The rotor of a small outrunner motor turns on this shaft, which also holds the propeller. Datum: the motor's mounting face, z upward, mm.

- Two ball bearings, 5 x 11 x 5, have their lower faces at z = 3 and 9.5. The shaft must slide into them. Their inner rings are 6.9 across.
- The rotor's hub has a bore of 5.5 from z = 16 to 19.5, with a 0.3 chamfer at its lower end.
- On it sits a propeller 7 high with a 5.1 bore, under an M5 lock nut 5 high. Tightening gives 1.5 kN, which must not load the bearings.
- An M3 x 6 screw with a 0.6 washer holds the shaft from below, against an O-ring 5 x 1 under the lower bearing.
- Thrust is 28.8 N upward at 22,000 rpm. The rotor drives the propeller directly, so the shaft carries no drive torque.
- 12,000 a year, in dusty air.

The nut's 1.5 kN has to close on itself above the bearings. A collar 7.8 mm across, between the upper bearing and the hub, does this: nut, propeller, hub and collar form one clamped stack. The collar's face bears 1,500 N on 18.6 mm², or 81 MPa. Its foot narrows to 6.8 mm, so it touches only the inner ring.

The M5 stud sees 1,500 / 14.2 = 106 MPa. Stainless 420 is turned soft, then hardened and tempered, so seat and journal resist wear without plating. Both are ground: the journal to 4.992 mm, which slides into the bearings, and the hub's seat to 5.53 mm, a press fit of 0.03 mm.

The shaft ends at z = 2.25. That leaves 0.75 mm for the 1 mm O-ring, which is squeezed by a quarter. The M3 thread is 6.5 mm deep for 5.4 mm of screw. The stud stands 3.5 mm above the nut and has a 2 mm hole in its end.

CAD program (build123d, mm):

```python
"""Shaft."""

import math
from build123d import *

M3 = 3
M3_CORE = 2.5
BEARING_D = 5
BEARING_W = 5
BEARING_Z = (3, 9.5)
TUBE_H = BEARING_Z[1] + BEARING_W
JOURNAL_PLAY = 0.008
LEAD_IN = 0.3
SHOULDER_Z = 16
SEAT_Z = 19.5
ORING_GAP = 0.75
SHAFT_Z = BEARING_Z[0] - ORING_GAP
COLLAR_FOOT, COLLAR_D = 6.8, 7.8  # it touches the inner ring only, and bears the propeller nut's 1.5 kN at 1.5 N m
HUB_BORE, HUB_PRESS, HUB_TOP = 5.5, 0.03, 19.4  # ground seat in a reamed bore
STUD_D = 5
STUD_L = 15.5
STUD_HOLE = 2
STUD_HOLE_L = 6
SHAFT_TOP = SEAT_Z + STUD_L
SHAFT_TAP, SHAFT_DRILL = 6.5, 8
ON_FLOOR = (Align.CENTER, Align.CENTER, Align.MIN)
HANGING = (Align.CENTER, Align.CENTER, Align.MAX)


def outline(corners):
    """A sketch through corners (x, y) or (x, y, radius)."""
    if sum(a[0] * b[1] - b[0] * a[1] for a, b in zip(corners, corners[1:] + corners[:1])) < 0:
        corners = corners[::-1]
    with BuildSketch() as shape:
        Polygon(*[c[:2] for c in corners], align=None)
        for radius in {c[2] for c in corners if len(c) > 2 and c[2]}:
            spots = [c[:2] for c in corners if len(c) > 2 and c[2] == radius]
            fillet([v for v in shape.vertices() if any(math.dist((v.X, v.Y), s) < 1e-4 for s in spots)], radius)
    return shape.sketch


def revolved(profile):
    """A half section (radius, z), to be revolved about z."""
    return Plane.XZ * outline(profile)


def shaft_profile():
    journal, collar, hub, stud = (BEARING_D - JOURNAL_PLAY) / 2, COLLAR_D / 2, (HUB_BORE + HUB_PRESS) / 2, STUD_D / 2
    return [(journal - LEAD_IN, SHAFT_Z), (journal, SHAFT_Z + LEAD_IN), (journal, TUBE_H), (COLLAR_FOOT / 2, TUBE_H), (collar, TUBE_H + LEAD_IN), (collar, SHOULDER_Z), (hub, SHOULDER_Z),
            (hub, HUB_TOP - LEAD_IN), (stud, HUB_TOP), (stud, SHAFT_TOP - 0.5), (stud - 0.5, SHAFT_TOP)]


with BuildPart() as shaft:
    revolve(revolved([(0, SHAFT_Z), *shaft_profile(), (0, SHAFT_TOP)]), Axis.Z)
    with Locations((0, 0, SHAFT_Z)):
        Cylinder(M3 / 2, SHAFT_TAP, align=ON_FLOOR, mode=Mode.SUBTRACT)
        Cylinder(M3_CORE / 2, SHAFT_DRILL, align=ON_FLOOR, mode=Mode.SUBTRACT)
    with Locations((0, 0, SHAFT_TOP)):
        Cylinder(STUD_HOLE / 2, STUD_HOLE_L, align=HANGING, mode=Mode.SUBTRACT)

result = shaft.part
```
